Inside a cable drum, the end of the camera cable must be anchored, yet a new cable must be drawn through without opening the drum.
- Cable: 8 mm, rubber-like jacket. It crosses the flat inner face of the drum's end disc, 36 mm from the shaft's axis.
- Its end carries a moulded plug, 10 mm across and 32 long, which must pass the slackened part.
- End disc and flange are 15 mm thick together, with two 5.5 mm holes at 26.5 and 45.5 mm from the axis, on one radius. The part is worked from outside through these, with M5 x 30 screws.
- Room: between the 20 mm shaft and the drum core's 110 mm bore.
- Load: up to 156 N on the cable, ahead of five turns that always stay on the core.
- Thirty are needed a year.

Five turns do most of the holding. Even at a friction factor of 0.1 they cut 156 N by e^(0.1 × 10π) = 23, to about 7 N, so a light squeeze is enough and the cores aren't crushed.

The part is a 24 x 30 x 14 mm block of 6061 with a round-bottomed groove across it, 8 mm wide and 6.8 deep. Drawn flat against the disc, it presses the 8 mm cable by 1.2 mm.

Two M5 threads run through the block, 19 mm apart, so the screws turn from outside and need no nuts. They leave 14 mm between them for the 10 mm plug. The plug is wider than the groove, so the block must back off a little over 8 mm to let it pass; each screw then still has more than 6 mm of thread. The block's outer corners lie 52 mm from the axis, inside the core's 55.

It is milled from a block with the groove up; at 30 a year no tool pays.

CAD program (CadQuery, mm):

```python
"""Tail clamp. The origin is the middle of the face away from the end disc; the grooved face, z = 14, meets the disc.
The cable runs along x, and the shaft's axis stands at x = 0, y = 36."""

import cadquery as cq

SIDES = (-1, 1)
TETHER_D = 8
TAIL_CLAMP = (24, 30, 14)
TAIL_GROOVE = (TETHER_D, 6.8)
TAIL_SCREWS = 19
TAIL_SCREW_D = 5


def make_tail_clamp():
    (length, _, high), (groove, deep) = TAIL_CLAMP, TAIL_GROOVE
    cable = (
        cq.Workplane("YZ")
        .center(0, high)
        .slot2D(2 * deep, groove, 90)
        .extrude(length / 2, both=True)
    )
    return (
        cq.Workplane("XY")
        .box(*TAIL_CLAMP, centered=(True, True, False))
        .faces(">Z")
        .workplane()
        .pushPoints([(0, s * TAIL_SCREWS / 2) for s in SIDES])
        .hole(TAIL_SCREW_D)
        .cut(cable)
    )


result = make_tail_clamp()
```
